The lid closes the open end of a drum that holds a camera bracket's tilt motor, and a hatch in the roof beside it, against rain. From the tilt axis (y up, z outward), the drum ends at z = 14.8 as an arch with radii of 15.7 and 17.3 mm, whose legs run from the axis down to the roof and spread by 0.7 degrees a side, and the hatch is 30.2 mm wide and runs to z = 21 inside a 1 mm curb whose top is at y = -18.8; screw bosses await at y = 13.3, ending at z = 13, and at z = 24.8 with its seat at y = -19.4, and the motor's 24 mm can, centred at x = 2.6, y = -12.1, reaches z = 14.5. A steel cheek with a 17.3 mm lobe sweeps past at z = 16.8, turning on a 10 mm pivot that stands on the lid at the axis, is held by a 2.2 mm screw and brings about 5 N; 30,000 a year.

One moulding has to cover two openings at right angles, so it is a 1.6 mm arch-shaped plate with an apron at its foot. ABS in a UV-stable grade is enough for 5 N.

- The outer face lies at z = 16.4, 0.4 mm from the moving cheek, so the upper screw is countersunk.
- The apron's top is at y = -17.8, just under the cheek's lobe. It rests on the curb, and a skirt comes down 0.6 mm outside it, so water has to climb to get in. A forked tab takes the second screw.
- A lip, 0.9 mm thick and 1.8 long, runs unbroken over the crown inside the drum with 0.15 mm of play. The joint is bedded in silicone.
- The pivot stands in a seat 0.6 mm deep. Its screw is 2.8 mm above the axis, because there the boss clears the motor's can by about 0.8 mm. The boss is blind, so the screw opens no path for water.

The model, in CadQuery:

```python
"""Drum lid. Closes the drum on the idle side and the hatch behind it. Lip and apron overlap the whole joint, which is bedded in silicone."""

from math import cos, radians, sin, tan
import cadquery as cq

DRAFT = 0.7
PLAY = 0.15  # a side, between mouldings that sit in each other
LEAD_IN = 0.3
SMALL_PILOT = 1.75
SMALL_CLEAR = 2.4
SMALL_BOSS = 4.4
SUNK_HEAD_D = 4.2
DRUM_R, DRUM_HALF, DRUM_WALL = 17.3, 16.4, 1.6
LID_SCREW_Y, LID_LIP = 13.3, (0.9, 1.8)
HATCH_HALF, HATCH_END, CURB_T, APRON_Y = 15.1, 21, 1, (-19.4, -18.8, -17.8)  # apron: skirt, underside, top
TAB_W, TAB_SCREW_Z, TAB_END = 6, 24.8, 27.2
PIVOT_D = 10
PIVOT_SEAT = 0.6
PIVOT_SCREW_Y = 2.8
PIVOT_THREAD = 4.6
DRUM_INSIDE = DRUM_HALF - DRUM_WALL


def slope(length, angle=DRAFT):
    return abs(length) * tan(radians(angle))


def drafted_round(y, d, start, end):
    """A boss or cored hole that runs down: d across at start, narrowing by the draft toward end."""
    length = start - end
    return cq.Workplane(
        obj=cq.Solid.makeCone(d / 2, d / 2 - slope(length), length, cq.Vector(0, y, start), cq.Vector(0, 0, -1))
    )


def drafted_block(width, top, end):
    """A block raised from the inside of the drum wall, narrowing by the draft."""
    return (
        cq.Workplane("XY", origin=(0, top - 1.5, DRUM_INSIDE))
        .rect(width, 3)
        .extrude(end - DRUM_INSIDE, taper=DRAFT)
    )


def arch(r, foot, start, length):
    """The drum seen from its lid: round above the axis, with legs that spread by the draft."""
    x, y = r * cos(radians(DRAFT)), r * sin(radians(DRAFT))
    half = x + slope(y - foot)
    return (
        cq.Workplane("XY", origin=(0, 0, start))
        .moveTo(x, y)
        .threePointArc((0, r), (-x, y))
        .lineTo(-half, foot)
        .lineTo(half, foot)
        .close()
        .extrude(length)
    )


def hatch(margin, top):
    """What lies round the hatch behind the drum, seen from the lid: it narrows by the draft and has two round corners."""
    block = drafted_block(2 * (HATCH_HALF + margin), top, HATCH_END + margin)
    return block.faces(">Z").edges("|Y").fillet(margin)


skirt, under, top = APRON_Y
lip_r, (lip_t, lip_l) = DRUM_R - DRUM_WALL - PLAY, LID_LIP

# Apron, whose skirt comes down outside the curb, with its forked screw tab
lid = (
    hatch(2 * CURB_T + PLAY, top)
    .union(drafted_block(TAB_W, top, TAB_END))
    .union(arch(DRUM_R, skirt, DRUM_INSIDE, DRUM_WALL))
    .cut(hatch(CURB_T + PLAY, under))
)
low, high = DRUM_INSIDE - 5, TAB_END + 5
below_skirt = (
    cq.Workplane("YZ")
    .polyline([
        (skirt - 10, low),
        (skirt + slope(1) * (low - TAB_SCREW_Z), low),
        (skirt + slope(1) * (high - TAB_SCREW_Z), high),
        (skirt - 10, high),
    ])
    .close()
    .extrude(2 * DRUM_R, both=True)
)
fork = (
    cq.Workplane("XZ", origin=(0, skirt - 1, 0))
    .center(0, TAB_END)
    .slot2D(2 * (TAB_END - TAB_SCREW_Z) + SMALL_CLEAR, SMALL_CLEAR, 90)
    .extrude(-4)
)
lid = lid.cut(below_skirt).cut(fork)

# Lip, unbroken from one foot over the crown to the other, with the pad of the upper screw
lip_end = DRUM_INSIDE - lip_l
pad = (
    cq.Workplane("XY", origin=(0, LID_SCREW_Y, lip_end))
    .slot2D(2 + SMALL_BOSS + 0.4, SMALL_BOSS + 0.4, 90)
    .extrude(lip_l)
)
lip = (
    arch(lip_r, under, lip_end, lip_l)
    .cut(arch(lip_r - lip_t, skirt, lip_end, lip_l).cut(pad))
    .faces("<Z")
    .edges(cq.selectors.RadiusNthSelector(-1))
    .chamfer(LEAD_IN)
)
lid = (
    lid.union(lip)
    .copyWorkplane(cq.Workplane("XY", origin=(0, 0, DRUM_HALF)))
    .pushPoints([(0, LID_SCREW_Y)])
    .cskHole(SMALL_CLEAR, SUNK_HEAD_D + 0.2, 90)
)

# Seat and blind screw boss of the idle pivot
seat = cq.Workplane("XY", origin=(0, 0, DRUM_HALF)).circle((PIVOT_D + 0.1) / 2).extrude(-PIVOT_SEAT)
boss = drafted_round(PIVOT_SCREW_Y, SMALL_BOSS + 0.2, DRUM_INSIDE, DRUM_INSIDE - PIVOT_THREAD - 1)
# Cored hole for a tapping screw, SMALL_PILOT across at half its depth
pilot_end = DRUM_INSIDE - PIVOT_THREAD
pilot = drafted_round(PIVOT_SCREW_Y, SMALL_PILOT + slope(pilot_end - DRUM_HALF), DRUM_HALF, pilot_end)
lid = lid.cut(seat).union(boss).cut(pilot)

result = lid
```
